- Needed: 16,000 a year, eight per aircraft, two on each leg.
- Two of these pieces together hold a stub aerial on a drone's landing leg.
- The leg is a painted tube, 30 mm outside. On the front legs, welded joints stand above and below the aerial, so the holder must go on from the side.
- The aerial weighs 20 g and stands 72 mm high, square to the leg. It has an M5 stud 12 mm long, a base 12 mm across, and widens to 16 mm from 14 to 18 mm above its base.
- The height on the leg is set at assembly, so the leg has no holes for it.
- Rain, rotor wash and constant vibration.

The leg has no holes and the holder must go on from the side, so it is a split clamp. Both halves are the same piece, which needs one extrusion die. I saw 6061-T6 section to 32 mm lengths and anodise them.

Each half has a 3 mm wall round the tube and stops 1 mm short of the middle. The 2 mm slit between halves lets the screws grip the tube before the ears touch.

Each half has one clear hole and one M5 thread, 25 mm either side of the leg's axis. Turned round, each thread faces a clear hole. An M5 screw closes one side and the aerial's own stud closes the other. Two 5 mm ears and the slit add up to 12 mm, the length of the stud. At 25 mm the aerial's base clears the round wall by 2 mm.

CAD program (build123d, mm):

```python
"""Aerial collar. One half; two go round a leg after it is welded and coated."""

import math
from collections import defaultdict
from build123d import *

LEG_D = 30
COLLAR_L, COLLAR_WALL, COLLAR_EAR, COLLAR_FACE, COLLAR_SLIT = 32, 3, 25, 6, 2
CUT, KEEP = Mode.SUBTRACT, Mode.INTERSECT
PITCH = {2: 0.4, 3: 0.5, 4: 0.7, 5: 0.8, 6: 1, 8: 1.25, 10: 1.5, 12: 1.75}
CLEAR = {3: 3.4, 4: 4.5, 5: 5.5, 6: 6.6, 8: 9, 10: 11}
UP = (0, 0, 1)


def tan(degrees):
    return math.tan(math.radians(degrees))


def box(x0, x1, y0, y1, r=0):
    return [(x0, y0, r), (x1, y0, r), (x1, y1, r), (x0, y1, r)]


def rect(w, h, r=0, x=0, y=0):
    return box(x - w / 2, x + w / 2, y - h / 2, y + h / 2, r)


def outline(points, inset=0):
    """A sketch through corners (x, y) or (x, y, radius), drawn inset inside them."""
    if sum(a[0] * b[1] - a[1] * b[0] for a, b in zip(points, points[1:] + points[:1])) < 0:
        points = points[::-1]
    corners = []
    for before, here, after in zip(points[-1:] + points[:-1], points, points[1:] + points[:1]):
        into, out = (Vector(here[:2]) - Vector(before[:2])).normalized(), (Vector(after[:2]) - Vector(here[:2])).normalized()
        turn = math.atan2(into.cross(out).Z, into.dot(out))
        inward = Vector(UP).cross(into + out).normalized()
        tip = Vector(here[:2]) + inward * (inset / math.cos(turn / 2))
        radius = max(here[2] - math.copysign(1, turn) * inset, 0.3) if len(here) > 2 and here[2] else 0
        run = radius * abs(math.tan(turn / 2))
        corners.append([tip - into * run, tip + inward * math.copysign(radius / math.cos(turn / 2) - radius, turn), tip + out * run] if radius else [tip])
    with BuildSketch(mode=Mode.PRIVATE) as sketch:
        with BuildLine():
            for corner, following in zip(corners, corners[1:] + corners[:1]):
                if len(corner) == 3:
                    ThreePointArc(*corner)
                if (following[0] - corner[-1]).length > 1e-6:
                    Line(corner[-1], following[0])
        make_face()
    return sketch.sketch.face()


def turned(profile, axis="Z", mode=Mode.ADD):
    """Revolves corners (radius, place along the axis) about Z or X."""
    revolve((Plane.XZ if axis == "Z" else Plane.YX) * outline(profile), Axis.Z if axis == "Z" else Axis.X, mode=mode)


def hole(at, along, d, depth, **more):
    return {"at": list(at), "along": list(along), "d": d, "depth": depth, **more}


def tapped(at, along, size, length):
    return hole(at, along, round(size - PITCH[size], 1), length + 3 * PITCH[size], tap=size, tap_depth=length)


def tapped_through(at, along, size, wall):
    return tapped(at, along, size, math.ceil(wall + 2.1 * PITCH[size]))


def drill(holes):
    """Drilled holes with their points; threads stand at their major diameter."""
    kinds = defaultdict(list)
    for h in holes:
        kinds[h.get("ream", h["d"]) / 2, h["depth"], h.get("tap", 0) / 2, h.get("tap_depth")].append(Plane(tuple(h["at"]), z_dir=tuple(h["along"])))
    for (r, depth, thread_r, thread_l), planes in kinds.items():
        mouth = [(thread_r, 0), (thread_r, thread_l), (r, thread_l)] if thread_r else [(r, 0)]
        with BuildPart(mode=Mode.PRIVATE) as bit:
            turned([(0, 0), *mouth, (r, depth), (0, depth + r / tan(59))])
        with Locations(*planes):
            add(bit.part, mode=CUT)


COLLAR_HOLES = [hole((COLLAR_EAR, COLLAR_FACE, 0), (0, -1, 0), CLEAR[5], COLLAR_FACE), tapped_through((-COLLAR_EAR, COLLAR_FACE, 0), (0, -1, 0), 5, COLLAR_FACE)]


def collar_section():
    with BuildSketch(mode=Mode.PRIVATE) as section:
        Circle(LEG_D / 2 + COLLAR_WALL)
        add(outline(rect(2 * COLLAR_EAR + 13, 2 * COLLAR_FACE, 1)))
        add(outline(box(-40, 40, COLLAR_SLIT / 2, 40)), mode=KEEP)
        Circle(LEG_D / 2 + 0.02, mode=CUT)
    return section.sketch.face()


with BuildPart() as collar:
    extrude(collar_section(), COLLAR_L / 2, both=True)
    drill(COLLAR_HOLES)

result = collar.part
```
